- Keeps a toothed belt from running off the lower end of a small motor pulley.
- Datum: the lower end of the pulley's teeth, on its axis.
- Pulley: aluminium, 12.6 across the teeth. Below them is a plain neck, 7.04 across and 3 long.
- Belt: 6 wide, its lower edge 0.5 above the datum, its back 15.1 across on the pulley. The teeth are 1.14 high, and the cord lies 0.38 outside their base, at radius 6.68 when seated.
- The endless belt is laid on from below, over this part, with the motor slid 5 toward the other pulley.
- The housing's floor is 6.5 below the datum.
- Turns at up to 660 rpm; it meets only light rubbing from the belt's edge.
- Clean room: no loose or shedding parts. 300 a year.

The outside diameter is a compromise. It must stand past the belt's back at 15.1, yet let the belt over it with 5 of slack. At 16 it overlaps the back by 0.45 all round. Laying the belt then takes about (8 + 1.14 + 0.38 - 6.68) x π / 2 = 4.5 of motor travel.

The ring is turned from aluminium 6061-T6 and tumbled so that no burr cuts the belt.

- **Bore:** 7.00 on the 7.04 neck. The press fit needs no screw that could work loose.
- **Thickness:** 3, which uses the neck's whole length for grip and stays 3.5 above the floor.
- **Upper face:** flat out to 13, so that it seats against the ends of the 12.6 teeth. From there it falls away by 0.3 to the rim, which leads a wandering belt edge back in.

CAD program (FreeCAD, mm):

```python
"""Pulley flange. Origin: the axis, on the underside, 3 below the lower end of the pulley's teeth."""

import FreeCAD as App
import Part
from FreeCAD import Vector

edge = 0.3  # the upper face's fall from its land to the rim
motor_hub_d = 16
collar_bore = 7
collar_land_d = 13
collar_t = 3


def turned(*profile):
    """Revolves a closed profile of (diameter, z) about z."""
    points = [Vector(d / 2, 0, z) for d, z in profile]
    section = Part.Face(Part.makePolygon(points + points[:1]))
    return section.revolve(Vector(0, 0, 0), Vector(0, 0, 1), 360)


collar = turned((collar_bore, 0), (motor_hub_d, 0), (motor_hub_d, collar_t - edge), (collar_land_d, collar_t), (collar_bore, collar_t))

result = collar
Part.show(result)
```
